Design the front landing legs of a 30 kg vertical-landing aircraft, 120 sets a year. They fix under a flat belly, which a keel inside backs to 44 mm on each side, with four M5 bolts, 13 mm ahead of and behind the datum and 22 mm to each side. The two feet stand 241 mm to each side of the datum, with their soles 213 mm below the belly, and each is held by one M4 screw. A foot's socket, 24.4 x 6.4 mm, slopes at 48 degrees and takes the last 24 mm of the leg; the screw sits 11 mm from the leg's end. The legs must spring: in the hardest landing, at 1.5 m/s and nose down, each foot pushes up with an estimated 480 N, and nothing may bend for good. They work outdoors on grass and gravel.

One strip of 6 mm 7075-T6 makes both legs and their spring, with no joint between them. It is cut by laser from annealed sheet, bent twice, hardened to T6, then drilled and tapped.

The flat part reaches 43 mm to each side, so a foot's load has a lever of 198 mm at the bend. There the strip is 48 mm wide: 480 x 198 / 288 = 330 MPa. Yield is about 500 MPa; 6061 with 240 would stay bent. The bolt holes leave 37 mm of width; even if the bolts took none of the moment, the stress there would be 95,040 / 222 = 428 MPa. Further out the moment falls, so the leg tapers to 24 mm and saves mass.

Hard 7075 cracks in a tight bend. An inside radius of 40 mm stretches the outer face by 3 / 43 = 7 percent. In the T6 state that is too near the 8 to 11 percent at which it breaks, and the usual least radius for 6 mm is about 8 thicknesses, 48 mm. So the strip is bent while annealed, which 40 mm suits well, and only then hardened. Each leg then runs straight for 254 mm at 48 degrees to its foot, where a hole tapped M4 takes the screw.

CAD program (CadQuery, mm):

```python
"""Leg bow. Its top face lies at z = 0."""

import cadquery as cq

CLEAR = {2: 2.4, 2.5: 2.9, 3: 3.4, 4: 4.5, 5: 5.5, 6: 6.6}  # ISO 273 holes
LEG = 6
LEG_BEND = 40
LEG_SLOPE = 48
LEG_FLAT = 43
LEG_LENGTH = 254
LEG_WIDE, LEG_NARROW, LEG_BOLTS = 48, 24, (26, 44)
FOOT_SOCKET = 24
LEG_END = cq.Location((0, LEG_FLAT, -LEG - LEG_BEND), (1, 0, 0), -LEG_SLOPE) * cq.Location(
    (0, LEG_LENGTH, LEG_BEND + LEG / 2)
)  # y runs down the right leg
FOOT_SCREW = 11  # from the leg's end

flat = cq.Workplane("XY").box(LEG_WIDE, LEG_FLAT, LEG, centered=(True, False, False)).translate((0, 0, -LEG))
bend = (
    cq.Workplane("XZ", origin=(0, LEG_FLAT, 0))
    .center(0, -LEG / 2)
    .rect(LEG_WIDE, LEG)
    .revolve(LEG_SLOPE, (0, -LEG / 2 - LEG_BEND), (-1, -LEG / 2 - LEG_BEND))
)

side = [(LEG_WIDE / 2, -LEG_LENGTH), (LEG_NARROW / 2, -FOOT_SOCKET - 4), (LEG_NARROW / 2, 0)]
leg = (
    cq.Workplane(cq.Plane(LEG_END))
    .polyline(side + [(-x, y) for x, y in side[::-1]])
    .close()
    .moveTo(0, -FOOT_SCREW)
    .circle(2)
    .extrude(LEG / 2, both=True)
)

result = (
    flat.union(bend)
    .union(leg)
    .mirror("XZ", union=True)
    .faces(">Z")
    .workplane(origin=(0, 0, 0))
    .rarray(*LEG_BOLTS, 2, 2)
    .hole(CLEAR[5])
)
```
